A hosed cap lamp (IP65) has a screwed cover over its battery box. The joint needs a seal that stays in the cover when this is lifted off and turned over.

- The box's mouth is 72.4 x 24 mm outside, with 3 mm corners.
- The cover has a groove 1.6 mm wide, its middle 1.3 mm inside that outline.
- A tongue on the box, 1.05 mm wide, enters the groove. With the cover home, 1.6 mm of height is left between tongue and groove floor.
- Four screws close the joint, two along each long side.
- It works from -20 °C to the warmth of a charging lamp.
- Quantity: 100,000 a year.

Silicone stays soft in the cold and keeps its spring when warm. I take a soft grade, 40 Shore A, so that four small screws can close it: 180 mm of cord, 1.2 mm wide, at a fifth squeeze and a modulus of 1.5 MPa needs about 65 N, or 16 N a screw.

The cord is 2 mm high for a gap of 1.6 mm. At 1.2 mm wide it leaves 0.2 mm on each side of the groove, because rubber does not shrink when squeezed but bulges, and needs somewhere to go. Its edges are rounded by 0.55 mm.

A cord narrower than its groove would fall out. Sixteen round nibs, 1.8 mm across, are therefore spread along the sides at mid-height. They are 0.2 mm wider than the groove and grip its walls.

It is pressed as one closed frame, with no joint to leak.

CAD program (FreeCAD, mm):

```python
"""Cover gasket."""

import FreeCAD as App
import Part
from FreeCAD import Vector

SEAL_T = 2
BOX_W = 72.4
BOX_D = 24
BOX_EDGE = 3
GASKET_W = 1.2
GROOVE_IN = 0.5
GROOVE_W = 1.6
GASKET_IN = GROOVE_IN + GROOVE_W / 2
NIBS, NIB_PITCH, NIB_D = 6, 12, 1.8  # keep the gasket in its groove


def seam(inset):
    """The outline of the box's mouth, or of what lies inset inside it, SEAL_T thick."""
    w = BOX_W - 2 * inset
    d = BOX_D - 2 * inset
    block = Part.makeBox(w, d, SEAL_T, Vector(-w / 2, -d / 2, 0))
    upright = [e for e in block.Edges if e.BoundBox.ZLength > SEAL_T / 2]
    return block.makeFillet(max(BOX_EDGE - inset, 0.8), upright)


gasket = seam(GASKET_IN - GASKET_W / 2).cut(seam(GASKET_IN + GASKET_W / 2))
rims = [e for e in gasket.Edges if e.BoundBox.ZLength < SEAL_T / 2]
gasket = gasket.makeFillet(0.55, rims)

nib = Part.makeSphere(NIB_D / 2)
# turned so that the sphere's seam edge stays inside the gasket
short_side_nib = nib.rotated(Vector(0, 0, 0), Vector(0, 0, 1), 90)

x = BOX_W / 2 - GASKET_IN
y = BOX_D / 2 - GASKET_IN
long_side_nibs = [
    nib.translated(Vector((i - (NIBS - 1) / 2) * NIB_PITCH, side * y, SEAL_T / 2))
    for i in range(NIBS)
    for side in (-1, 1)
]
short_side_nibs = [
    short_side_nib.translated(Vector(side * x, end * NIB_PITCH / 2, SEAL_T / 2))
    for side in (-1, 1)
    for end in (-1, 1)
]

result = gasket.fuse(long_side_nibs + short_side_nibs)
Part.show(result)
```
